- Hides the string hooks of a mandolin and keeps them off the player's sleeve.
- Datum: underside of the tailpiece's hook plate, where its rear bend begins; x forward along the plate, z up.
- Two upright rails run from x = 3 to 36 mm. Their outer faces are 38.3 mm apart, their tops at z = 6.55, and their lower outer corners are rounded to R3.75.
- Hooks reach z = 5. The strings run out forward, below z = 6 as far as x = 55.
- Behind, the plate turns down into a flange, whose outer face is at x = −4.2 at z = −5.4.
- Goes on and comes off by hand from behind, under 30 N, at each string change; must not rattle or lift.
- Seen and touched; sweat and damp air. 3,000 a year.

It has to hold by itself and come off without tools, so I let the sheet be the spring. Spring needs thin metal: 0.4 mm brass, laser-cut, bent, polished and nickel-plated against sweat.

The two skirts turn down by 117°, so they toe in under the rails' rounded corners. That stops the cover from lifting. Each is about 0.2 mm tight on its rail, which keeps it from rattling. I estimate 20 N to slide it, still to be tested. The skirts' front ends are cut to a ramp 12 mm long and 3 mm high, so they ride on gradually.

A lip at the back turns down 105° and meets the flange, which sets the end position. It is 0.5 mm short of the roof's width on each side, so it bends free of the skirts. Its corners are rounded to 4 mm for the hand.

The roof's underside is at z = 7.1, clear of hooks and strings. Its front edge is scalloped.

CAD program (FreeCAD, mm):

```python
"""Tailpiece cover. Here z = 0 is the roof's underside, 7.08 mm above the underside of the hook plate; x is as in the brief."""

import math

import FreeCAD as App
import Part
from FreeCAD import Vector

COVER_T = 0.4
COVER_R = 2
COVER_W = 35.6
COVER_BACK = -5
SKIRT_X = -7.4
SKIRT_L = 40.4
SKIRT, LEAD_IN = (117, 4), (12, 3)  # 0.2 tight on each rail, with a long ramp: about 20 N by thumb
LIP, LIP_SLIT, LIP_CORNER = (105, 10.3), 0.5, 4  # the lip stops on the flange
SCALLOPS = [(39, 17.5, 4.6), (41.5, 8.5, 6), (45.5, 2.5, 5), (49, 0, 3.3)]  # x, y, radius


def band(start, outward, turn, length):
    """The profile of a strip that bends down by turn degrees, then runs straight."""
    inner, outer = COVER_R, COVER_R + COVER_T

    def spot(radius, angle, run=0):
        a = math.radians(angle)
        out = radius * math.sin(a) + run * math.cos(a)
        up = -COVER_R + radius * math.cos(a) - run * math.sin(a)
        return start + outward * out + Vector(0, 0, up)

    edges = [
        Part.Arc(spot(inner, 0), spot(inner, turn / 2), spot(inner, turn)).toShape(),
        Part.makeLine(spot(inner, turn), spot(inner, turn, length)),
        Part.makeLine(spot(inner, turn, length), spot(outer, turn, length)),
        Part.makeLine(spot(outer, turn, length), spot(outer, turn)),
        Part.Arc(spot(outer, turn), spot(outer, turn / 2), spot(outer, 0)).toShape(),
        Part.makeLine(spot(outer, 0), spot(inner, 0)),
    ]
    return Part.Face(Part.Wire(edges))


half = [(COVER_BACK, COVER_W / 2), (SCALLOPS[0][0], COVER_W / 2)] + [(x, y) for x, y, r in SCALLOPS]
outline = half + [(x, -y) for x, y in reversed(half[:-1])]
outline.append(outline[0])
cover = Part.Face(Part.makePolygon([Vector(x, y, 0) for x, y in outline])).extrude(Vector(0, 0, COVER_T))
for x, y, r in SCALLOPS:
    for side in {y, -y}:
        cover = cover.fuse(Part.makeCylinder(r, COVER_T, Vector(x, side, 0)))
cover = cover.removeSplitter()

# the skirts toe in, and the rails spread their tips
skirt = band(Vector(SKIRT_X, COVER_W / 2, 0), Vector(0, 1, 0), *SKIRT).extrude(Vector(SKIRT_L, 0, 0))
cover = cover.fuse(skirt).fuse(skirt.mirror(Vector(0, 0, 0), Vector(0, 1, 0)))

front, tip = SKIRT_X + SKIRT_L, min(v.Z for v in skirt.Vertexes)
ramp = Part.makePolygon(
    [
        Vector(front - LEAD_IN[0], -COVER_W, tip),
        Vector(front, -COVER_W, tip),
        Vector(front, -COVER_W, tip + LEAD_IN[1]),
        Vector(front - LEAD_IN[0], -COVER_W, tip),
    ]
)
lead_in = Part.Face(ramp).extrude(Vector(0, 2 * COVER_W, 0))
cover = cover.cut(lead_in)

lip_side = COVER_W / 2 - LIP_SLIT
lip = band(Vector(COVER_BACK, -lip_side, 0), Vector(-1, 0, 0), *LIP).extrude(Vector(0, 2 * lip_side, 0))
lip_end = min(lip.Faces, key=lambda face: face.CenterOfMass.z)
lip = lip.makeFillet(LIP_CORNER, [e for e in lip_end.Edges if e.BoundBox.YLength < COVER_T])

result = cover.fuse(lip).removeSplitter()
Part.show(result)
```
